We need the member that ties the two track modules of a small carrier together; 20 a year. Measure from its middle and its underside.

It lies across four rails, each 20 mm wide, centred 130 and 230 mm to either side. At each rail a corner bracket holds it, with an M4 screw 10 mm up the side that faces the other member. Two posts, 20 x 20 mm, stand on top at 202 mm to either side, each with an M4 thread up the middle of its foot. Braking tries to tilt each post fore and aft with 3.7 N·m. The rear one also carries a switch panel on M4 screws at heights of 10 and 30 mm.

In a turn the tracks push opposite ways with 142 N each, and two of these members share that. Rubber track pads pass 7.8 mm below, between 146 and 214 mm from the middle. Customers will add brackets anywhere along it, without drilling. Used indoors and on dry paving.

Brackets must go anywhere without drilling, so this is a length of slotted 6063 profile, sawn and clear anodised. The 20 x 40 section has two slots on each side face, 10 and 30 mm up, where the screws of the panel and the corner brackets need them. At 480 mm it ends flush with the outer rails.

In a turn each beam takes 71 N sideways, which at the inner rail, 130 mm from the middle, makes 9.2 N·m. Counting only the 1.8 mm skins, 30 mm on each side face, the second moment is about 8,900 mm⁴ and the stress about 10 MPa, so the section is ample.

A 4.5 mm hole at each post lets a long screw draw the post down. Its head sits in an 8 mm counterbore, 6.5 mm deep. That reaches past the slot to solid metal, and leaves nothing standing out toward the pads.

CAD program (CadQuery, mm):

```python
"""Cross beam. Its length lies along z and its top toward +y. The origin is at mid-length and half height, so the underside lies on y = -20."""

import cadquery as cq

M4_CLEAR = 4.5
PROFILE = 20
PROFILE_R = 1.5
SLOT_W, SLOT_LIP, SLOT_DEEP = 5, 1.8, 6.3
SLOT_ROOM, SLOT_WALL, SLOT_FLOOR = 11, 3.4, 5.2  # width behind the lips, depth of its straight part, width of the floor
SLOT_R = 0.4
CORE_D = 3.3
BEAM_VOID = ((8.2, 2.5), (5.4, 2.5), (2.7, 5.2))  # a quarter of the hollow between the beam's two cores
BEAM_L, BEAM_H = 480, 40
POST_X = 202
POST_SCREW_BORE = 8
POST_SCREW_SUNK = 6.5


def corner(edge):
    c = edge.Center()
    return abs(c.x) + abs(c.y) > (PROFILE + BEAM_H) / 2 - 0.01


half = [(SLOT_W / 2, 1), (SLOT_W / 2, -SLOT_LIP), (SLOT_ROOM / 2, -SLOT_LIP), (SLOT_ROOM / 2, -SLOT_WALL), (SLOT_FLOOR / 2, -SLOT_DEEP)]
cores = [(0, -PROFILE / 2), (0, PROFILE / 2)]
mouths = [(0, s * BEAM_H / 2, 90 - 90 * s) for s in (-1, 1)] + [(s * PROFILE / 2, y, -90 * s) for s in (-1, 1) for _, y in cores]
side = [*[(x, -y) for x, y in BEAM_VOID[::-1]], *BEAM_VOID]

end = cq.Workplane("XY", origin=(0, 0, -BEAM_L / 2))
slot = end.polyline([(-x, y) for x, y in half] + half[::-1]).close().extrude(BEAM_L)
void = end.polyline(side + [(-x, -y) for x, y in side]).close().extrude(BEAM_L)

beam = cq.Workplane("XY").box(PROFILE, BEAM_H, BEAM_L).cut(void)
for x, y, angle in mouths:
    beam = beam.cut(slot.rotate((0, 0, 0), (0, 0, 1), angle).translate((x, y, 0)))

beam = beam.edges("|Z").filter(lambda e: not corner(e)).fillet(SLOT_R)
beam = beam.edges("|Z").filter(corner).fillet(PROFILE_R)
beam = beam.cut(end.pushPoints(cores).circle(CORE_D / 2).extrude(BEAM_L))

result = (
    beam.copyWorkplane(cq.Workplane("XZ", origin=(0, -BEAM_H / 2, 0)))
    .pushPoints([(0, -POST_X), (0, POST_X)])
    .cboreHole(M4_CLEAR, POST_SCREW_BORE, POST_SCREW_SUNK)
)
```
